The slide carries the punch of a 250 kN press through 80 mm, 65 times a minute. A wrongly set tool may load it with 360 kN. Measure from punch axis and lower face.

Gibs 330 mm long, with 90-degree grooves centred 62 mm behind the axis, stand 106 mm to each side. At the top of the stroke the lower face is 5 mm below them, adjustable 10 down and 30 up.

The rod's ball centre lies 260 mm up, held by a 144 mm ring. A 100 mm seat and a 25 mm high overload disc reach 82 mm below it. The disc must come out at the front, where a spanner also turns the rod's screw. Meanwhile the seat hangs on an 8 mm screw that stands out at the front, 30 mm below the ball's centre. A plate of 140 x 60 mm, centred 185 mm up, covers the disc's way out.

Shanks of 40 x 60 mm are clamped by a front block, 109 x 101.5 mm. An ejector bar, 20 x 45 mm, crosses at 77 mm and rises 28 mm. Oily hall; 60 a year.

The blow runs straight down from ball to punch, so the slide is mostly in compression, and grey cast iron serves. It also takes scraping well on its ways. It is cast on foam patterns, which spares core boxes for the pockets at 60 a year, then stress relieved and milled.

It is 390 mm high. At the bottom of the stroke, on the lowest setting, 95 mm hang below the gibs and 295 mm are still guided. The vee ways run the full height.

The seat's bore is 100 mm wide and 82 mm deep. Its floor continues level into a hatch 114 x 28 mm at the front, so the disc slides straight out. Beneath it, 28 mm of iron separate the disc from the ejector's window, which is 20.4 mm wide and 73 mm high: the bar plus its 28 mm of travel.

Above the ball the casting is open to the front for the spanner, with side walls of 17 mm. Pockets in the back save weight and leave a 20 mm middle rib.

The part in FreeCAD (millimetres):

```python
"""Slide."""

import math
import FreeCAD as App
import Part
from FreeCAD import Vector

STROKE = 80
THROW = STROKE / 2
CRANK_Z = 1535
ROD_LENGTH = 315  # crank pin to ball
SLIDE_Z = 1000
PIN_Z = CRANK_Z + THROW
BALL_Z = PIN_Z - ROD_LENGTH
RIGHT, LEFT = SIDES = (-1, 1)
SEAT_D = 100
SEAT_SCREW_Z = -30
SEAT_SLOT = (10, 7, 1)
RING_D = 144
RING_PCD = 122
RING_TAP = (10, 24)
DISC_Z = 178
DISC_HATCH = (114, 28, 6)
DISC_BOLT_Z, DISC_BOLT_SPOT, DISC_BOLT_FREE = 14, (30, 2), 22  # above the disc's floor; the spot face; the plain length of its hole
SLIDE_FRONT, SLIDE_BACK, SLIDE_Y, SLIDE_H = -78, 90, 105, 390
SLIDE_WALL, SLIDE_TOP_X, SLING_HOLE, SLING_Z = 17, 20, 32, 345
POCKET_Y, POCKET_W, POCKET_R, SLIDE_POCKETS = 46, 72, 16, [(125, 87, 58), (62, 201, 24)]  # height, middle, depth
ARCH_RIM, ARCH_EDGE, ARCH_FOOT = 22, 4, [(SLIDE_Y, 0), (SLIDE_Y, 24), (80, 30, 18), (70, 70)]
SHANK_D, SHANK_L, EJECTOR_D = 40, 60, 20  # punch shank 40 x 60
CLAMP_X, CLAMP_W, CLAMP_H, CLAMP_STUD_Y, CLAMP_SCREW_Z = -88, 110, 102, 36, 44
CLAMP_TAP = (16, 28)
VEE_X = 62
VEE_HALF = 22
VEE_H = 16
BAR_T = 20
BAR_H = 45
BAR_R = 8
BAR_Z = 77
BAR_LIFT = 28
BAR_PLAY = 0.4
SLIDE_PLATE, SLIDE_PLATE_Z = (140, 60), 185
LABEL_INSET = 6
PLATE_TAP = (3, 7)
METRIC = {3: (0.5, 3.4, 5.5, 2, 2.4, (3.2, 7, 0.5)), 4: (0.7, 4.5, 7, 2.8, 3.2, (4.3, 9, 0.8)), 5: (0.8, 5.5, 8, 3.5, 4.7, (5.3, 10, 1)),
          6: (1, 6.6, 10, 4, 5.2, (6.4, 12, 1.6)), 8: (1.25, 9, 13, 5.3, 6.8, (8.4, 16, 1.6)), 10: (1.5, 11, 16, 6.4, 8.4, (10.5, 20, 2)),
          12: (1.75, 13.5, 18, 7.5, 10.8, (13, 24, 2.5)), 16: (2, 17.5, 24, 10, 14.8, (17, 30, 3)), 20: (2.5, 22, 30, 12.5, 18, (21, 37, 3)),
          24: (3, 26, 36, 15, 21.5, (25, 44, 4))}
X_AXIS, Y_AXIS, Z_AXIS = Vector(1, 0, 0), Vector(0, 1, 0), Vector(0, 0, 1)


def side(s, x, out, z):
    """On the right or left side, so far out from the middle plane."""
    return App.Placement(Vector(x, s * out, z), App.Rotation(X_AXIS, -90 * s))


def front(x, y, z):
    return App.Placement(Vector(x, y, z), App.Rotation(Y_AXIS, -90) * App.Rotation(Z_AXIS, -90))


def back(x, y, z):
    return App.Placement(Vector(x, y, z), App.Rotation(Y_AXIS, 90) * App.Rotation(Z_AXIS, 90))


def at_point(x, y, z):
    return App.Placement(Vector(x, y, z), App.Rotation())


def lift(z):
    return at_point(0, 0, z)


def polar(r, angle):
    return r * math.cos(math.radians(angle)), r * math.sin(math.radians(angle))


def circle_of(d, n, start=0, z=0):
    return [at_point(*polar(d / 2, start + 360 * k / n), z) for k in range(n)]


def corners_of(w, h, z=0):
    return [at_point(i * w / 2, j * h / 2, z) for i in SIDES for j in SIDES]


FLIP = App.Placement(Vector(0, 0, 0), App.Rotation(X_AXIS, 180))
CLAMP_STUDS = [front(0, s * CLAMP_STUD_Y, CLAMP_SCREW_Z) for s in SIDES]
SLIDE_PLATE_SEAT = front(SLIDE_FRONT, 0, SLIDE_PLATE_Z)
SLIDE_PLATE_SCREWS = corners_of(*[size - 2 * LABEL_INSET for size in SLIDE_PLATE])


def outline(corners):
    """A polygon of (u, v) or (u, v, radius)."""
    points = [Vector(c[0], c[1], 0) for c in corners]
    edges, ends = [], []
    for i, c in enumerate(corners):
        p = points[i]
        if len(c) == 2:
            ends.append((p, p))
            continue
        r = c[2]
        a = (points[i - 1] - p).normalize()
        b = (points[(i + 1) % len(points)] - p).normalize()
        half = a.getAngle(b) / 2
        middle = (a + b).normalize()
        start, end = p + a * (r / math.tan(half)), p + b * (r / math.tan(half))
        edges.append(Part.Arc(start, p + middle * (r / math.sin(half) - r), end).toShape())
        ends.append((start, end))
    for i in range(len(ends)):
        edges.append(Part.LineSegment(ends[i - 1][1], ends[i][0]).toShape())
    return Part.Face(Part.Wire(Part.sortEdges(edges)[0]))


def rounded(w, h, r):
    return outline([(-w / 2, -h / 2, r), (w / 2, -h / 2, r), (w / 2, h / 2, r), (-w / 2, h / 2, r)])


def slot(a, b, w):
    a, b = Vector(*a, 0), Vector(*b, 0)
    along = (b - a).normalize() * (w / 2)
    out = Vector(-along.y, along.x, 0)
    return Part.Face(Part.Wire([
        Part.LineSegment(a + out, b + out).toShape(),
        Part.Arc(b + out, b + along, b - out).toShape(),
        Part.LineSegment(b - out, a - out).toShape(),
        Part.Arc(a - out, a - along, a + out).toShape(),
    ]))


def prism(face, z0, z1, at=App.Placement()):
    solid = face.translated(Vector(0, 0, z0)).extrude(Vector(0, 0, z1 - z0))
    return solid.transformed(at.toMatrix())


def across(face, y0, y1):
    """A side view (x, z), drawn out from y0 to y1."""
    return prism(face, -max(y0, y1), -min(y0, y1), App.Placement(Vector(0, 0, 0), App.Rotation(X_AXIS, 90)))


def disc(d, z0, z1, at):
    return Part.makeCylinder(d / 2, z1 - z0, Vector(0, 0, z0)).transformed(at.toMatrix())


def both_halves(corners):
    return corners + [(-u, *rest) for u, *rest in corners[::-1]]


def drill(d, depth, *places):
    return [disc(d, -depth, 0, p) for p in places]


def tap(m, depth, *places, through=False):
    """A metric thread; a blind one is drilled three pitches deeper."""
    holes = drill(m, depth, *places)
    if not through:
        holes += drill(round(m - METRIC[m][0] + 0.01, 1), depth + 3 * METRIC[m][0], *places)
    return holes


def arch(w, h):
    r = w / 2
    top = Part.Arc(Vector(r, h - r, 0), Vector(0, h, 0), Vector(-r, h - r, 0)).toShape()
    legs = Part.makePolygon([Vector(-r, h - r, 0), Vector(-r, 0, 0), Vector(r, 0, 0), Vector(r, h - r, 0)])
    return Part.Face(Part.Wire([top] + legs.Edges))


def vee(s, y, depth):
    """The corners of the slide's 90 degree way, from its root at y."""
    return [(VEE_X + k * (VEE_HALF - d), s * (y + d)) for k, d in ((-1, 0), (-1, depth), (1, depth), (1, 0))]


DECK_Z = BALL_Z - SLIDE_Z
SLIDE_SIDE = [(SLIDE_FRONT, 0), (SLIDE_BACK, 0), (SLIDE_BACK, SLIDE_H), (SLIDE_TOP_X, SLIDE_H), (SLIDE_FRONT, DECK_Z)]
SLIDE_WELL = [(x, s * (SLIDE_Y - SLIDE_WALL), 20) for x, s in ((-2 * SLIDE_BACK, -1), (RING_D / 2 + 3, -1), (RING_D / 2 + 3, 1), (-2 * SLIDE_BACK, 1))]
BAR_WINDOW = [(s * (BAR_T + BAR_PLAY) / 2, z, BAR_R) for s, z in ((-1, BAR_Z), (1, BAR_Z), (1, BAR_Z + BAR_H + BAR_LIFT), (-1, BAR_Z + BAR_H + BAR_LIFT))]
DISC_WINDOW = [(s * DISC_HATCH[0] / 2, DISC_Z + k * DISC_HATCH[1], DISC_HATCH[2]) for s, k in ((-1, 0), (1, 0), (1, 1), (-1, 1))]
SEAT_SLOT_ENDS = [(0, DECK_Z + SEAT_SCREW_Z + z) for z in (-SEAT_SLOT[1], SEAT_SLOT[2])]
DISC_BOLT = side(LEFT, -(SEAT_D + 12) / 2, SLIDE_Y - DISC_BOLT_SPOT[1], DISC_Z + DISC_BOLT_Z)
DISC_BOLT_THREAD = (12, DISC_BOLT.Base.y - DISC_BOLT_FREE - DISC_HATCH[0] / 2, DISC_BOLT * lift(-DISC_BOLT_FREE))
RING_SEATS, SLIDE_PLATE_HOLES = circle_of(RING_PCD, 4, 45, DECK_Z), [SLIDE_PLATE_SEAT * p for p in SLIDE_PLATE_SCREWS]


def slide_casting():
    """At its finished size, before the ways are added and the seats are cut."""
    face, boss = front(0, 0, 0), (-SLIDE_FRONT - 4, -CLAMP_X)
    part = across(outline(SLIDE_SIDE), -SLIDE_Y, SLIDE_Y)
    part = part.makeFillet(4, [e for e in part.Edges
                               if abs(e.CenterOfMass.x - SLIDE_FRONT) < 0.01 and e.BoundBox.YLength < 1])
    part = part.cut(prism(outline(SLIDE_WELL), DECK_Z, SLIDE_H))
    # Cast pockets beside the middle rib, and the sling hole
    for s in SIDES:
        for h, z, depth in SLIDE_POCKETS:
            part = part.cut(prism(rounded(POCKET_W, h, POCKET_R), -depth, 0, back(SLIDE_BACK, s * POCKET_Y, z)))
    for hole in drill(SLING_HOLE, SLIDE_WALL, back(SLIDE_BACK, 0, SLING_Z)):
        part = part.cut(hole)
    # Arched boss with flared feet round the shank clamp
    part = part.fuse(prism(arch(CLAMP_W + 2 * ARCH_RIM, CLAMP_H + ARCH_RIM), *boss, face)).removeSplitter()
    part = part.fuse(prism(outline(both_halves(ARCH_FOOT)), *boss, face)).removeSplitter()
    return part.makeFillet(ARCH_EDGE, [e for e in part.Edges
                                       if abs(e.CenterOfMass.x - CLAMP_X) < 0.01 and e.CenterOfMass.z > ARCH_FOOT[1][1]])


part = slide_casting()
for s in SIDES:
    part = part.fuse(prism(outline(vee(s, SLIDE_Y, VEE_H)), 0, SLIDE_H)).removeSplitter()

cuts = [prism(arch(CLAMP_W, CLAMP_H), 0, -CLAMP_X, front(0, 0, 0))]
cuts += drill(SHANK_D, SHANK_L, FLIP)
cuts += drill(EJECTOR_D, BAR_Z + BAR_R, FLIP)
cuts += tap(*CLAMP_TAP, *CLAMP_STUDS)
cuts.append(across(outline(BAR_WINDOW), -SLIDE_Y, SLIDE_Y))
cuts += drill(SEAT_D, DECK_Z - DISC_Z, lift(DECK_Z))
# The overload disc slides out on a level floor behind the slide plate; a bolt across the hatch keeps it in its bore
cuts.append(prism(outline(DISC_WINDOW), SLIDE_FRONT, 0, back(0, 0, 0)))
cuts.append(prism(slot(*SEAT_SLOT_ENDS, SEAT_SLOT[0]), SLIDE_FRONT, 0, back(0, 0, 0)))
cuts.append(disc(DISC_BOLT_SPOT[0], 0, DISC_BOLT_SPOT[1], DISC_BOLT))
cuts += drill(METRIC[12][1], DISC_BOLT_FREE, DISC_BOLT)
cuts += tap(*DISC_BOLT_THREAD, through=True)
cuts += tap(*RING_TAP, *RING_SEATS)
cuts += tap(*PLATE_TAP, *SLIDE_PLATE_HOLES)
for tool in cuts:
    part = part.cut(tool)

result = part.removeSplitter()
Part.show(result)
```
